- A 5 L laboratory bottle that lives in a strap carrier; 3,000 a year.
- To ISO 4796-1: 182 mm across, 330 high. Heights count from its underside.
- Neck to DIN 168, GL 45: thread 45 x 4 between 311.5 and 324, bore 30.
- Pouring ring: snaps on a lip 37 across over the top 5 mm, with a groove 36.4 across and 1.4 high at its foot.
- Neck collar: catches under a bead 46.6 across, underside at 302, where the neck is 43. Its skirt follows a cone at 40° to the axis that meets the body's radius at 209.
- Soft cup below: 6 mm drain holes at radii 42 and 65, which the base must leave open.
- Two opaque hoops of webbing round the body, 25 mm wide, centred at 65 and 184.
- Load: its contents; 300 N up under the bead in a proof test.
- Must run empty when tipped to 135°. Half-litre marks.
- Steam at 121 °C, no pressure.

Steam and laboratory use call for borosilicate glass 3.3. It is blown in a mould, with thread and bead formed in the neck ring, then annealed and printed.

The body wall is 3 mm and the base 5 mm. Inside, the body has an area of π x 88² = 24,300 mm². Five litres then stand about 215 mm high, allowing for the rounded heel and raised base, and so stay below the neck.

The heel has a 30 mm radius. The middle of the base is raised 3 mm, so the bottle stands on a ring between radii 59 and 61. That falls between the cup's two rings of drains.

The shoulder follows the 40° cone, so it is level at 90 + 40 = 130° and drains by 135°. It blends into the body with 40 mm and into the neck with 15 mm. At the thread's root the neck is 6 mm thick.

Marks 1 mm wide run every half litre from 1 to 4.5 L, longer at full litres. They are only printed; the model shows them as grooves 0.3 mm deep, which are not to be cut.

In the carrier the hoops hide three of the eight marks: 1.5 L at 71 mm, 4 L at 173 mm and 4.5 L at 194 mm. Marks lie 20.6 mm apart, so a 25 mm hoop cannot fit between two. The hoops' designer is therefore asked to narrow both to 15 mm, with a facing no wider, and to centre the lower one at 60 mm; the upper one stays at 184 mm. Both then lie between marks, about 2 mm clear, and the bottle's marks stay where they are.

The model, in FreeCAD:

```python
"""Bottle."""

import FreeCAD as App
import Part
from FreeCAD import Vector
from math import cos, pi, radians, sin, tan

BOTTLE_R, BOTTLE_H, HEEL_R = 91, 330, 30
GLASS, BASE = 3, 5  # wall and base
PUSH_UP, PUSH_UP_R, STANDING_R = 3, 25, 56  # the base is raised inside a standing ring
SHOULDER_H, SHOULDER_ANGLE, SHOULDER_R = 209, 40, 40
NECK_R, NECK_FOOT_R, NECK_BLEND, GLASS_FILLET = 21.5, 25.2, 15, 0.7  # inside the collar
BEAD_R, BEAD_H, BEAD_HIGH = 23.3, 302, 5
THREAD_D = 45
ROOT_R = 21
BORE_R = 15
THREAD_FROM, THREAD_TO, MOUTH_CHAMFER = 311.5, 324, 0.8
SEAT_R, SEAT_HIGH, RING_CATCH, RING_BARB = 18.5, 5, 1.4, 0.3  # seat of the pouring ring
TICK_LITRES, TICK_WIDE, TICK_DEEP = 0.5, 1, 0.3
TICK_END, TICK_LONG, TICK_SHORT = -96, 16, 12  # degrees round the body
RING_WALL = 0.8
FLOOR = 4  # the cup's floor under the bottle; shoulder() and shoulder_z() count heights from the cup's underside, all else from the bottle's


def polar(r, angle):
    return Vector(r * cos(radians(angle)), r * sin(radians(angle)), 0)


def shoulder(along, lift):
    """A place (radius, height) by the bottle's shoulder, lift above the glass."""
    return Vector(BOTTLE_R, FLOOR + SHOULDER_H, 0) + polar(along, SHOULDER_ANGLE - 90) + polar(lift, SHOULDER_ANGLE)


def shoulder_z(r, lift):
    """The height at which the cone that lies lift above the shoulder has the radius r."""
    return shoulder((r - shoulder(0, lift).x) / sin(radians(SHOULDER_ANGLE)), lift).y


def outline(corners):
    """A face in the XZ plane from (x, z) or (x, z, radius) corners."""
    points = [Vector(corner[0], 0, corner[1]) for corner in corners]
    bends = []  # the points on each corner: one if sharp, three if round
    for i, corner in enumerate(corners):
        here = points[i]
        if len(corner) == 3:
            radius = corner[2]
            before = (points[i - 1] - here).normalize()
            after = (points[(i + 1) % len(points)] - here).normalize()
            half = before.getAngle(after) / 2
            reach = radius / tan(half)
            middle = here + (before + after).normalize() * (radius / sin(half) - radius)
            bends.append([here + before * reach, middle, here + after * reach])
        else:
            bends.append([here])
    edges = []
    for i, bend in enumerate(bends):
        edges.append(Part.LineSegment(bends[i - 1][-1], bend[0]).toShape())
        if len(bend) == 3:
            edges.append(Part.Arc(*bend).toShape())
    return Part.Face(Part.Wire(edges))


SEAT_H = BOTTLE_H - SEAT_HIGH
ROOM_R = BOTTLE_R - GLASS
RAISED_BASE = [(PUSH_UP_R, PUSH_UP, 150), (STANDING_R, 0, 60)]
RING_SEAT = [(SEAT_R - RING_BARB, 0), (SEAT_R - RING_BARB, RING_CATCH), (SEAT_R, RING_CATCH + 1.5 * RING_BARB)]
BOTTLE_OUTSIDE = [
    (0, PUSH_UP), *RAISED_BASE, (BOTTLE_R, 0, HEEL_R), (BOTTLE_R, SHOULDER_H, SHOULDER_R), (NECK_FOOT_R, shoulder_z(NECK_FOOT_R, 0) - FLOOR, NECK_BLEND),
    (NECK_R, BEAD_H, GLASS_FILLET), (BEAD_R, BEAD_H, 0.3), (BEAD_R, BEAD_H + BEAD_HIGH / 2, 2), (ROOT_R, BEAD_H + BEAD_HIGH, 2),
    (ROOT_R, THREAD_FROM - 1, 1), (THREAD_D / 2, THREAD_FROM), (THREAD_D / 2, THREAD_TO),
    (SEAT_R + RING_WALL, SEAT_H), *[(r, SEAT_H + z, GLASS_FILLET) for r, z in RING_SEAT], (SEAT_R, BOTTLE_H, 1), (0, BOTTLE_H)]
BOTTLE_INSIDE = [
    (0, BASE + PUSH_UP), *[(r, BASE + z, blend) for r, z, blend in RAISED_BASE],
    (ROOM_R, BASE, HEEL_R - GLASS), (ROOM_R, shoulder_z(ROOM_R, -GLASS) - FLOOR, SHOULDER_R - GLASS),
    (BORE_R, shoulder_z(BORE_R, -GLASS) - FLOOR, NECK_BLEND + GLASS), (BORE_R, BOTTLE_H - MOUTH_CHAMFER),
    (BORE_R + MOUTH_CHAMFER + 1, BOTTLE_H + 1), (0, BOTTLE_H + 1)]


def level(litres):
    """The height of so many litres, allowing for what the round heel and the raised base take."""
    heel = HEEL_R - GLASS
    taken = (1 - pi / 4) * heel**2 * 2 * pi * (ROOM_R - 0.22 * heel) + PUSH_UP * pi * ((PUSH_UP_R + STANDING_R) / 2)**2
    return BASE + (litres * 1e6 + taken) / (pi * ROOM_R**2)


TICKS = [(level(k * TICK_LITRES), TICK_SHORT if k % 2 else TICK_LONG) for k in range(2, 10)]

ORIGIN, UP = Vector(0, 0, 0), Vector(0, 0, 1)

bottle = outline(BOTTLE_OUTSIDE).cut(outline(BOTTLE_INSIDE)).revolve(ORIGIN, UP, 360)
for height, span in TICKS:
    low, high = height - TICK_WIDE / 2, height + TICK_WIDE / 2
    near, far = BOTTLE_R - TICK_DEEP, BOTTLE_R + TICK_DEEP
    tick = outline([(near, low), (far, low), (far, high), (near, high)]).revolve(ORIGIN, UP, span)
    bottle = bottle.cut(tick.rotated(ORIGIN, UP, TICK_END - span))

result = bottle
Part.show(result)
```
